- Job: in a snap-action switch, carry a small roller and press it with a spring on a tilting metal track. Datum: the roller's axle, z towards the spring.
- Roller: 4 mm across, 1.6 mm wide, on a 1.2 mm axle that is 4 mm long. It must go in by hand and stay in until the switch is closed.
- Guide: a bore of 4.7 mm whose mouth is at z = 2.7. Its walls have two opposite windows, in line with the axle, 1.4 mm wide, from z = 6.8 to 11.0. The plunger must hold itself and the spring in the bore by these, and keep the roller square.
- Travel: 1.5 mm each way before the windows' ends are met.
- Spring: 4 mm outside, seated at z = 9.5, up to 16 N.
- The track leans up to 21° to the bore; only the roller may touch it.
- Greased, near live contacts. 80,000 a year.

One flame-retardant PA6 moulding does it all, as nylon is springy enough for two snaps and runs well in grease.

The body is 4.4 mm across. A slot from each end, 1.8 mm wide, leaves a fork below, two sprung legs above and a web of 1.2 mm between them. The legs carry barbs 5.3 mm across, which spring into the windows; their flat undersides at z = 8.3 leave the 1.5 mm of travel.

The axle clicks through a 0.95 mm throat into 1.4 mm seats. That holds it by only 0.12 mm a side, enough until the spring presses it home.

The fork ends 1 mm beyond the axle. At 21° its corners reach 1.6 mm towards the track, inside the roller's 2 mm radius; a toe of 1.5 mm would scrape. The mould parts under the barbs, and a blade from each half forms a slot. The axle's seats are wider than their throats and would lock in that draw, so a pin from each side forms seat and throat.

CAD program (CadQuery, mm):

```python
"""Plunger. z = 0 is the roller's axle, which clicks into the fork. Barbs on two sprung legs keep plunger and spring in the bore, and the roller square."""

import math

import cadquery as cq

LONG_DRAFT = 0.6
PLAY = 0.2  # across a moulded seat
PLUNGER_D = 4.4
PLUNGER_L = 9.5
PLUNGER_TOE = 1
PLUNGER_WEB = (2.3, 3.5)
CATCH_X, CATCH_W, CATCH_Z = 2.65, 1.2, 8.3  # the plunger's barbs
ROLLER_W = 1.6
AXLE_D = 1.2
AXLE_THROAT = 0.95


def drafted(length):
    """How far a drafted wall leans over a length."""
    return length * math.tan(math.radians(LONG_DRAFT))


def both_sides(right):
    """The corners of a symmetric outline, from those up its right side."""
    return [*right, *((-x, y) for x, y in reversed(right))]


# The round body narrows both ways from the barbs
plunger = (
    cq.Workplane("XZ")
    .polyline([
        (0, -PLUNGER_TOE),
        (PLUNGER_D / 2 - drafted(CATCH_Z + PLUNGER_TOE), -PLUNGER_TOE),
        (PLUNGER_D / 2, CATCH_Z),
        (PLUNGER_D / 2 - drafted(PLUNGER_L - CATCH_Z), PLUNGER_L),
        (0, PLUNGER_L),
    ])
    .close()
    .revolve(360, (0, 0), (0, 1))
)

barbs = (
    cq.Workplane("XZ")
    .polyline(both_sides([(CATCH_X, CATCH_Z), (CATCH_X, CATCH_Z + 0.3), (PLUNGER_D / 2 - 0.2, PLUNGER_L)]))
    .close()
    .extrude(CATCH_W / 2, both=True)
)
plunger = plunger.union(barbs)

# The slots widen from the web to the ends
for floor, end in zip(PLUNGER_WEB, (-PLUNGER_TOE, PLUNGER_L)):
    half = (ROLLER_W + PLAY) / 2
    slot = (
        cq.Workplane("XZ")
        .polyline(both_sides([(half, floor), (half + drafted(abs(end - floor)), end)]))
        .close()
        .extrude(PLUNGER_D, both=True)
    )
    plunger = plunger.cut(slot)

# The axle's seat and the throat it clicks through
axle = cq.Workplane("YZ").circle((AXLE_D + PLAY) / 2).extrude(PLUNGER_D, both=True)
throat = (
    cq.Workplane("YZ")
    .polyline(both_sides([(AXLE_D / 2 + 0.1, -PLUNGER_TOE), (AXLE_THROAT / 2, 0.3 - PLUNGER_TOE), (AXLE_THROAT / 2, 0)]))
    .close()
    .extrude(PLUNGER_D, both=True)
)
plunger = plunger.cut(axle).cut(throat)

result = plunger
```
